Three 6 mm cables from a rover's leg enter the body and run one above another to a circuit board. They need an anchor before the connectors, standing on a side rail of 20 mm profile with a 6.2 mm slot that takes M5 slot nuts. From the middle of the rail's upper face, the cables pass 42 mm inward, the middle one 53 mm up, and run parallel to the rail. If a cable catches on a stone, it may pull along its run with 50 N. The screw must be reachable from above, because panels and deck close the sides. The wall's next rail runs right over this one, 85 mm above its upper face. The place is dry but dusty, and four are needed a year.

The cables run inward of the rail and well above it, so the post is a foot, a leaning rib and an upright bar. The bar is 18 mm high, as tall as the three cables together, and 20 mm long. A tie drawn round bar and cables holds them in a flat stack. On the board's side of the rib, a pull from the leg draws the tie against the rib, but on the leg's side 50 N could draw it off a smooth bar. So a stop stands out 2 mm behind each end of the bar, away from the cables, and the tie may sit on either side. The 4.5 mm between rib and stop takes a tie 2.5 mm wide and 1 mm thick. The stop is 1.5 mm thick and straight for 12 mm; 50 N at 1 mm above its root gives about 11 MPa in bending.

The foot is 20 x 18 mm. Two keys, 5.8 mm wide, drop into the slot and stop the post from turning when a cable pulls. One M5 screw holds it, and a 10.4 mm well from above leaves 5 mm under the head. A 3 mm hex key with a 63 mm arm fits in under the next rail.

The well cuts into the 8 mm rib. Just above the foot 9.2 mm of its width remains, and 50 N on the top cable, with a 47 mm lever, gives about 24 MPa in bending. The cables' sideways offset adds about 12 MPa in torsion; together that is some two thirds of what sintered PA12 bears. Printing makes rib, keys and well in one piece without a mould.

The model, in build123d:

```python
"""Cable post. Stands in a side rail's slot, and reaches in along -y with the bar to which a leg's three cables are tied."""

import math
from build123d import *

PROFILE = 20
SLOT = 6.2
LIP = 1.8
FRAME_Z = 363
END_RAIL = 210
CORNER_FACE = 150
END_HALF = (END_RAIL + PROFILE) / 2
CORNER_RUN = CORNER_FACE * math.cos(math.radians(45))
FRAME_Y = END_HALF + CORNER_RUN
M5_CLEAR = 5.5
PRINT_PLAY = 0.2  # a side, between sintered nylon and what sits in it
LEG_CABLE = 6
BAR_T = 5
BAR_STOP = (1.5, 2)  # thickness and height of the stops that keep the tie on the bar
DECK_T = 2
DECK_Z = FRAME_Z + 23
STANDOFF_L = 8
BOARD_Z = DECK_Z - DECK_T + STANDOFF_L
LEG_BOARD_AT = (118, 145)
LEG_SOCKETS = {"wheel": (-27.5, 24), "strut": (0, 24), "steering": (26, 24), "supply": (-22, -24)}
POST_L = 20
POST_H = 12
BUNDLE_Z = BOARD_Z + 44
ON_BASE = (Align.CENTER, Align.CENTER, Align.MIN)
HANGING = (Align.CENTER, Align.CENTER, Align.MAX)
M5_HEAD = 10
BUNDLE_Y = LEG_BOARD_AT[1] + LEG_SOCKETS["strut"][1]
BAR_AT = (BUNDLE_Y + LEG_CABLE - FRAME_Y + PROFILE / 2, BUNDLE_Z - FRAME_Z - PROFILE)

(y, z), half, tall = BAR_AT, PROFILE / 2 - 1, 3 * LEG_CABLE
with BuildPart() as post:
    Box(POST_L, 2 * half, POST_H, align=ON_BASE)
    with Locations(*((s * (POST_L / 2 - 2), 0, 0) for s in (-1, 1))):
        Box(4, SLOT - 2 * PRINT_PLAY, LIP, align=HANGING)
    with BuildSketch(Plane.YZ):
        Polygon((-half, POST_H / 3), (0, POST_H), (y + 10, z + tall / 2), (y, z + tall / 2), (y, z - tall / 2), align=None)
    extrude(amount=4, both=True)
    with BuildSketch(Plane.YZ), Locations((y, z)):
        SlotOverall(tall, LEG_CABLE, rotation=90)
    extrude(amount=POST_L / 2, both=True)
    # the stops stand out behind the bar's ends, away from the cables
    with BuildSketch(Plane.YZ.offset(-POST_L / 2), Plane.YZ.offset(POST_L / 2 - BAR_STOP[0])), Locations((y + BAR_STOP[1], z)):
        SlotOverall(tall, LEG_CABLE, rotation=90)
    extrude(amount=BAR_STOP[0])
    with Locations((0, 0, z)):
        CounterBoreHole(M5_CLEAR / 2, M5_HEAD / 2 + PRINT_PLAY, z - BAR_T, z)

result = post.part
```
